This piece closes the back of a 100 mm square servo motor. Origin: shaft axis at the joint with the motor's housing; z forward, y up, angles seen from the front.

- Housing: 90 mm bore, M4 threads at (±45, ±29).
- Rear bearing: 35 mm outside, z -10 to +1, free to slide; 40 N radial. Behind it a 34.5 mm spring gives 90 N at 2 mm height.
- Resolver: 52.4 mm rim, front face at z -14; three M3 clamps at radius 29.5, at 30°, 150° and 270°.
- Winding: ends at z +1, 51.6 mm inside and 77.2 mm outside; its leads lie behind it, back to z -6.2. Two brake leads run forward over its outside at 330°, out to radius 40.7.
- Winding sockets reach back to z -18 at radius 33.5: 24 x 8 at 334°, 8 x 5 at 174°.
- Connectors at y 58, z -27.5: 37 mm square at x -22.5, 45 mm at x 22; M3 on 31 and 39 mm squares. A 24 x 8 plug drops through the larger.
- Flat cover at z -70, M4 at (±31, ±41.5).
- Earth lug, for a 300 V motor: M4 screw at radius 35, at 8°, on a face at z -16.5.

IP65. 3,000 a year.

A wall between two chambers carries the bearing on one side and the resolver on the other. I cast it in A356 in a gravity die, which opens along the axis. A slide from above forms the two lead openings, the larger 28 mm at its narrow end, so the 24 x 8 plug passes.

Machined faces have at least 1 mm of stock. The bearing seat is 35.02 mm, so the ring can slide, and ends at z -12 to give the spring its 2 mm. An O-ring groove in the seat keeps the ring from creeping.

The wall is 4 mm thick, but 2 mm behind the bearing's spring. Its two windows are 1.25 mm larger on each side than the sockets, and clear their rounded corners by at least 0.6 mm. The sockets come through blind as the piece is pushed on.

Side pockets let the four joint screws in from behind, down to a flange 10 mm thick. The spigot and the cover face each have a groove 1.2 mm deep for a 1.5 mm O-ring.

The part in FreeCAD (millimetres):

```python
"""Rear housing."""

import math
import FreeCAD as App
import Part
from FreeCAD import Vector

SIDE = 100
LEAD_IN = 0.5
EDGE_BREAK = 0.3  # on the cut edges that a hand meets
GRAVITY_STOCK = 1.2
CORE_DRAFT = 2.5
M3 = (3, 0.5)
M4 = (4, 0.7)
M4_CLEAR = 4.5
FLANGE_T = 15
SCREW_OUT, SCREW_ACROSS = 45, 29
REAR_SPIGOT_D = 90
REAR_SPIGOT_BORE = 82
SPIGOT_PLAY, SPIGOT_L = 0.07, 6
ORING_GROOVE_DEPTH = 1.2
ORING_GROOVE_W = 2
ORING_GROOVE_FROM = 2
HOUSING_AT, HOUSING_L = -FLANGE_T, 195
REAR_AT, REAR_L = HOUSING_AT - HOUSING_L, 70
REAR_CORNERS, REAR_BLEND, REAR_DRAFT = 124, 5, 0.6
POCKET_W, POCKET_OUT, POCKET_DRAFT, REAR_FLANGE_T = 12, 45.5, 0.8, 10
PAD_W, PAD_FOOT, PAD_TOP, PAD_FRONT, PAD_REAR, PAD_BEVEL = 91, 38, 58, -3, -50, 2
PORT_Z = -27.5
PORT_FLOOR = 30
CHAMBER_D, CHAMBER_DRAFT = 85, 1.3
WALL_Z, WALL_T = -10, 4
BEARING_BOSS_Z, BEARING_BOSS_D, SPRING_SEAT_Z, WALL_BORE = 2, 45, -12, 27
RESOLVER_RING_D, RESOLVER_RING_H, BOSS_D = 57, 2.5, 9
CLAMP_R, CLAMP_ANGLE, EARTH_R, EARTH_ANGLE = 29.5, 30, 35, 8
WINDOW_PLAY, WINDOW_R = 1.25, 3.25  # round the stator's sockets
COVER_SCREW_X, COVER_SCREW_Y, COVER_THREAD_L, COVER_DRILL_L = 31, 41.5, 10, 13
PAD_THREAD_L, PAD_DRILL_L = 7.5, 9.5
COVER_GROOVE_D = 90
SIGNAL = dict(y=-22.5, holes=31, port=22)
POWER = dict(y=22, holes=39, port=28)
SLOTS = 18
SLOT_PITCH = 360 / SLOTS
FIRST_SLOT = -SLOT_PITCH  # angle of the winding's first slot, from which the sockets are placed
POWER_SOCKET = dict(w=24, h=8, r=33.5, coil=8)
THERMISTOR_SOCKET = dict(w=8, h=5, r=33.5, coil=4)
SOCKET_TURN = 34
REAR_BEARING, REAR_BEARING_AT = (15, 35, 11, 21.4, 6), -220  # 6202
FLOATING_PLAY = 0.02
RESOLVER_D = 52.4
RESOLVER_AT = REAR_AT + WALL_Z - WALL_T
BOSS_TOP_AT = RESOLVER_AT - RESOLVER_RING_H


def tan(degrees):
    return math.tan(math.radians(degrees))


def polar(r, degrees):
    return r * math.cos(math.radians(degrees)), r * math.sin(math.radians(degrees))


def three(r, first):
    return [polar(r, first + 120 * k) for k in range(3)]


def four(x, y):
    return [(x, y), (-x, y), (-x, -y), (x, -y)]


def coil_angle(k, turn=0):
    """So many degrees on from the first slot of coil k."""
    return FIRST_SLOT + 2 * SLOT_PITCH * k + turn


REAR_SCREWS = four(SCREW_OUT, SCREW_ACROSS)
CLAMPS = three(CLAMP_R, CLAMP_ANGLE)
EARTH_PLACE = polar(EARTH_R, EARTH_ANGLE)
COVER_SCREWS = four(COVER_SCREW_X, COVER_SCREW_Y)
PAD_SCREWS = [(c["y"] + a, PORT_Z + b) for c in (SIGNAL, POWER) for a, b in four(c["holes"] / 2, c["holes"] / 2)]
STATOR_SOCKETS = (POWER_SOCKET, THERMISTOR_SOCKET)
POWER_SOCKET["angle"], THERMISTOR_SOCKET["angle"] = (coil_angle(s["coil"], SOCKET_TURN) for s in STATOR_SOCKETS)


def arc(start, middle, end):
    return Part.Arc(start, middle, end).toShape()


def outline(corners, rounds=(), radius=1.0):
    """The edges of a closed outline; the corners numbered in rounds are filleted."""
    trims = []
    for k, p in enumerate(corners):
        if k in rounds:
            a = (corners[k - 1] - p).normalize()
            b = (corners[(k + 1) % len(corners)] - p).normalize()
            half = a.getAngle(b) / 2
            reach = radius / math.tan(half)
            middle = p + (a + b).normalize() * (radius / math.sin(half) - radius)
            trims.append((p + a * reach, middle, p + b * reach))
        else:
            trims.append((p, p, p))
    edges = []
    for k, trim in enumerate(trims):
        if k in rounds:
            edges.append(arc(*trim))
        edges.append(Part.makeLine(trim[2], trims[(k + 1) % len(trims)][0]))
    return edges


def turned(points, rounds=(), radius=1.0):
    """A round piece from the (diameter, z) corners of half its section; those numbered in rounds are filleted."""
    edges = outline([Vector(d / 2, 0, z) for d, z in points], rounds, radius)
    return Part.Face(Part.Wire(edges)).revolve(Vector(0, 0, 0), Vector(0, 0, 1), 360)


def ring(bore, outside, z0, z1):
    """A plain ring."""
    return turned([(bore, z0), (outside, z0), (outside, z1), (bore, z1)])


def tapped_hole(thread, thread_l, drill_l):
    """A blind tapped hole that runs down from z = 0 and ends in the drill's point."""
    d, core = thread[0], thread[0] - thread[1]
    return turned([(0, 0), (d, 0), (d, -thread_l), (core, -thread_l), (core, -drill_l), (0, -drill_l - core / 2 / tan(59))])


def octagon(side, corners, radius, z, inset=0.0):
    a = side / 2 - inset
    b = (corners / 2 - inset) * math.sqrt(2) - a
    points = [(a, -b), (a, b), (b, a), (-b, a), (-a, b), (-a, -b), (-b, -a), (b, -a)]
    return outline([Vector(x, y, z) for x, y in points], range(8), radius - inset)


def face_at(piece, axis, level):
    """The largest flat face that lies square to the axis at that level."""
    faces = [f for f in piece.Faces if isinstance(f.Surface, Part.Plane)
             and abs(f.Surface.Axis.dot(axis)) > 0.99999 and abs(f.CenterOfMass.dot(axis) - level) < 0.01]
    return max(faces, key=lambda f: f.Area)


def spigot_outline(seat, face, way):
    """Joint face, spigot and O-ring groove as (diameter, z), from outside in; the spigot points along way."""
    d, groove, near, far = seat - SPIGOT_PLAY, seat - 2 * ORING_GROOVE_DEPTH, ORING_GROOVE_FROM, ORING_GROOVE_FROM + ORING_GROOVE_W
    return [(x, face + way * z) for x, z in [(d, 0), (d, near), (groove, near), (groove, far), (d, far),
                                             (d, SPIGOT_L - LEAD_IN), (d - 2 * LEAD_IN, SPIGOT_L)]]


def drafted(foot, top):
    """The solid between two outlines square to z, with a flat or conical side from each edge to its counterpart."""
    faces = [Part.Face(Part.Wire(foot)), Part.Face(Part.Wire(top))]
    for a, b in zip(foot, top):
        a0, a1 = a.valueAt(a.FirstParameter), a.valueAt(a.LastParameter)
        b0, b1 = b.valueAt(b.FirstParameter), b.valueAt(b.LastParameter)
        if isinstance(a.Curve, Part.Circle):
            sweep = math.degrees(a.LastParameter - a.FirstParameter)
            faces.append(Part.makeLine(a0, b0).revolve(a.Curve.Center, a.Curve.Axis, sweep))
        else:
            faces.append(Part.Face(Part.makePolygon([a0, a1, b1, b0, a0])))
    return Part.makeSolid(Part.makeShell(faces))


BEYOND = 2 * SIDE


def connector_pad(z, inset=0.0):
    x, y0, y1 = PAD_W / 2 - inset, PAD_FOOT + inset, PAD_TOP + GRAVITY_STOCK + 0.5 - inset
    return outline([Vector(-x, y0, z), Vector(x, y0, z), Vector(x, y1, z), Vector(-x, y1, z)])


def side_pocket(x, y, r, z):
    """A slot that runs outward from x, y."""
    far = x + math.copysign(POCKET_W, x)
    end = math.copysign(r, x)
    return [arc(Vector(x, y + r, z), Vector(x - end, y, z), Vector(x, y - r, z)),
            Part.makeLine(Vector(x, y - r, z), Vector(far, y - r, z)),
            arc(Vector(far, y - r, z), Vector(far + end, y, z), Vector(far, y + r, z)),
            Part.makeLine(Vector(far, y + r, z), Vector(x, y + r, z))]


def resolver_seat(z, grow=0.0):
    """The resolver's ring with its clamp bosses, blended together."""
    r, boss, blend = RESOLVER_RING_D / 2 + grow, BOSS_D / 2 + grow, 2 - grow
    out = r + blend
    turn = math.degrees(math.acos((CLAMP_R ** 2 + out ** 2 - (boss + blend) ** 2) / (2 * CLAMP_R * out)))
    edges = []
    for k in range(3):
        angle = CLAMP_ANGLE + 120 * k
        centre = Vector(*polar(CLAMP_R, angle), z)
        blends = []
        for a in (angle - turn, angle + turn):
            hollow = Vector(*polar(out, a), z)
            on_ring = Vector(*polar(r, a), z)
            on_boss = centre + (hollow - centre).normalize() * boss
            middle = hollow + ((on_ring - hollow) + (on_boss - hollow)).normalize() * blend
            blends.append((on_ring, middle, on_boss))
        (ring0, middle0, boss0), (ring1, middle1, boss1) = blends
        edges += [arc(ring0, middle0, boss0),
                  arc(boss0, Vector(*polar(CLAMP_R + boss, angle), z), boss1),
                  arc(boss1, middle1, ring1),
                  arc(ring1, Vector(*polar(r, angle + 60), z), Vector(*polar(r, angle + 120 - turn), z))]
    return edges


def port_cores():
    """The two lead openings in the pad, as the top slide forms them."""
    return [Part.makeCone(c["port"] / 2 + 1, c["port"] / 2, PAD_TOP + 3 - PORT_FLOOR,
                          Vector(c["y"], PAD_TOP + 3, PORT_Z), Vector(0, -1, 0)) for c in (SIGNAL, POWER)]


def rear_casting():
    """Parted at the front of the pad."""
    front, back, wall_back = SPIGOT_L + GRAVITY_STOCK, -REAR_L - GRAVITY_STOCK, WALL_Z - WALL_T
    lean = 2 * tan(CORE_DRAFT)
    size = (SIDE, REAR_CORNERS, REAR_BLEND)
    casting = drafted(octagon(*size, PAD_FRONT),
                      octagon(*size, GRAVITY_STOCK, (GRAVITY_STOCK - PAD_FRONT) * tan(2 * CORE_DRAFT)))
    casting = casting.fuse(drafted(octagon(*size, PAD_FRONT),
                                   octagon(*size, back, (PAD_FRONT - back) * tan(REAR_DRAFT))))
    casting = casting.fuse(turned([(0, GRAVITY_STOCK), (REAR_SPIGOT_D + 2 * GRAVITY_STOCK + lean * SPIGOT_L, GRAVITY_STOCK),
                                   (REAR_SPIGOT_D + 2 * GRAVITY_STOCK, front), (0, front)]))
    # connector pad, bevelled at its front
    pad = drafted(connector_pad(PAD_FRONT), connector_pad(PAD_REAR, (PAD_FRONT - PAD_REAR) * tan(REAR_DRAFT + 0.2)))
    bevel = drafted(connector_pad(PAD_FRONT), connector_pad(PAD_FRONT + PAD_BEVEL, PAD_BEVEL))
    casting = casting.fuse(pad.fuse(bevel)).removeSplitter()
    # pockets for the screws
    wide = POCKET_W / 2 + (-REAR_FLANGE_T - back) * tan(POCKET_DRAFT)
    for x, y in four(POCKET_OUT, SCREW_ACROSS):
        casting = casting.cut(drafted(side_pocket(x, y, POCKET_W / 2, -REAR_FLANGE_T), side_pocket(x, y, wide, back)))
    # winding chamber and sensor chamber, either side of the bearing wall
    casting = casting.cut(turned([(0, front), (REAR_SPIGOT_BORE, front), (REAR_SPIGOT_BORE - 2 * tan(2) * (front - WALL_Z), WALL_Z), (0, WALL_Z)], [2], 2))
    casting = casting.cut(turned([(0, back), (CHAMBER_D, back), (CHAMBER_D - 2 * tan(CHAMBER_DRAFT) * (wall_back - back), wall_back), (0, wall_back)], [2], 2))
    # bearing boss
    mouth = BEARING_BOSS_Z + GRAVITY_STOCK
    casting = casting.fuse(turned([(0, mouth), (BEARING_BOSS_D, mouth), (BEARING_BOSS_D + lean * (mouth - WALL_Z), WALL_Z), (BEARING_BOSS_D + 10, WALL_Z),
                                   (BEARING_BOSS_D + 10, WALL_Z - 1), (0, WALL_Z - 1)], [2], 2))
    # resolver seat with its clamp bosses, and the earth boss
    ring_top = wall_back - RESOLVER_RING_H - GRAVITY_STOCK
    seat_h = RESOLVER_RING_H + GRAVITY_STOCK + 1
    grow = seat_h * tan(2 * CORE_DRAFT)
    casting = casting.fuse(drafted(resolver_seat(ring_top), resolver_seat(ring_top + seat_h, grow)))
    casting = casting.fuse(Part.makeCone(BOSS_D / 2, BOSS_D / 2 + grow, seat_h, Vector(*EARTH_PLACE, ring_top)))
    casting = casting.removeSplitter()
    # cored bore
    bore = REAR_BEARING[1] - 2 * GRAVITY_STOCK
    casting = casting.cut(turned([(0, mouth), (bore, mouth), (bore - lean * 14, SPRING_SEAT_Z + GRAVITY_STOCK), (WALL_BORE, SPRING_SEAT_Z + GRAVITY_STOCK),
                                  (WALL_BORE - lean * 8, wall_back - GRAVITY_STOCK), (RESOLVER_D - 2 * GRAVITY_STOCK - lean * 6, wall_back - GRAVITY_STOCK),
                                  (RESOLVER_D - 2 * GRAVITY_STOCK, ring_top), (0, ring_top)]))
    return casting.cut(port_cores())


REAR_FRONT = spigot_outline(REAR_SPIGOT_D, 0, 1)
REAR_SEAT_D = REAR_BEARING[1] + FLOATING_PLAY
REAR_BEARING_BORE = [(REAR_BEARING[1] + 2 * LEAD_IN, BEARING_BOSS_Z), (REAR_SEAT_D, BEARING_BOSS_Z - LEAD_IN), (REAR_SEAT_D, SPRING_SEAT_Z)]
BEARING_ORING_AT, BEARING_GROOVE_D = REAR_BEARING_AT + REAR_BEARING[2] / 2, REAR_BEARING[1] + 2 * ORING_GROOVE_DEPTH
BEARING_GROOVE_Z = BEARING_ORING_AT - REAR_AT - ORING_GROOVE_W / 2
RESOLVER_SEAT = [(RESOLVER_D + 0.04 + LEAD_IN, BOSS_TOP_AT - REAR_AT), (RESOLVER_D + 0.04, BOSS_TOP_AT - REAR_AT + LEAD_IN), (RESOLVER_D + 0.04, RESOLVER_AT - REAR_AT)]
BEARING_BOSS_FACED_D, RESOLVER_SEAT_FACED_D = 50, 82


def window_size(s):
    return s["w"] + 2 * WINDOW_PLAY, s["h"] + 2 * WINDOW_PLAY


rear = rear_casting()
# turned: joint face, spigot, bearing seat and its groove; cover face and resolver seat
rear = rear.cut(turned([(BEYOND, 0), *REAR_FRONT, (BEARING_BOSS_FACED_D, SPIGOT_L), (BEARING_BOSS_FACED_D, BEARING_BOSS_Z), *REAR_BEARING_BORE,
                        (0, SPRING_SEAT_Z), (0, SIDE), (BEYOND, SIDE)]))
rear = rear.cut(turned([(BEYOND, -REAR_L), (RESOLVER_SEAT_FACED_D, -REAR_L), (RESOLVER_SEAT_FACED_D, BOSS_TOP_AT - REAR_AT), *RESOLVER_SEAT,
                        (0, RESOLVER_AT - REAR_AT), (0, -SIDE), (BEYOND, -SIDE)]))
rear = rear.cut(ring(WALL_BORE, BEARING_GROOVE_D, BEARING_GROOVE_Z, BEARING_GROOVE_Z + ORING_GROOVE_W))
# milled: the windows for the stator's sockets and the groove for the cover's O-ring
for s in STATOR_SOCKETS:
    w, h = window_size(s)
    window = Part.Face(Part.Wire(outline([Vector(x, y, 0) for x, y in four(w / 2, h / 2)], range(4), WINDOW_R)))
    window = window.extrude(Vector(0, 0, BOSS_TOP_AT - REAR_AT - 1))
    window.Placement = App.Placement(Vector(*polar(s["r"], s["angle"]), 0), App.Rotation(Vector(0, 0, 1), s["angle"] - 90))
    rear = rear.cut(window)
rear = rear.cut(ring(COVER_GROOVE_D - ORING_GROOVE_W, COVER_GROOVE_D + ORING_GROOVE_W, -REAR_L, ORING_GROOVE_DEPTH - REAR_L))
# the pad's face, and the holes
rear = rear.cut(Part.makeBox(BEYOND, SIDE, BEYOND, Vector(-SIDE, PAD_TOP, -SIDE)))
pad_hole = tapped_hole(M3, PAD_THREAD_L, PAD_DRILL_L).rotated(Vector(0, 0, 0), Vector(1, 0, 0), -90)
cover_hole = tapped_hole(M4, COVER_THREAD_L, COVER_DRILL_L).rotated(Vector(0, 0, 0), Vector(1, 0, 0), 180)
holes = [pad_hole.translated(Vector(x, PAD_TOP, z)) for x, z in PAD_SCREWS]
holes += [Part.makeCylinder(M4_CLEAR / 2, BEYOND, Vector(x, y, -SIDE)) for x, y in REAR_SCREWS]
holes += [Part.makeCylinder(M3[0] / 2, BEYOND, Vector(x, y, -SIDE)) for x, y in CLAMPS]
holes.append(Part.makeCylinder(M4[0] / 2, BEYOND, Vector(*EARTH_PLACE, -SIDE)))
holes += [cover_hole.translated(Vector(x, y, -REAR_L)) for x, y in COVER_SCREWS]
rear = rear.cut(holes).removeSplitter()
# broken edges: the outlines of the joint face and the cover face, and the pad's but for its bevelled front
for level in (0, -REAR_L):
    rear = rear.makeChamfer(EDGE_BREAK, face_at(rear, Vector(0, 0, 1), level).OuterWire.Edges)
pad_edges = sorted(face_at(rear, Vector(0, 1, 0), PAD_TOP).OuterWire.Edges, key=lambda e: e.CenterOfMass.z)
rear = rear.makeChamfer(EDGE_BREAK, pad_edges[:-1])

result = rear
Part.show(result)
```
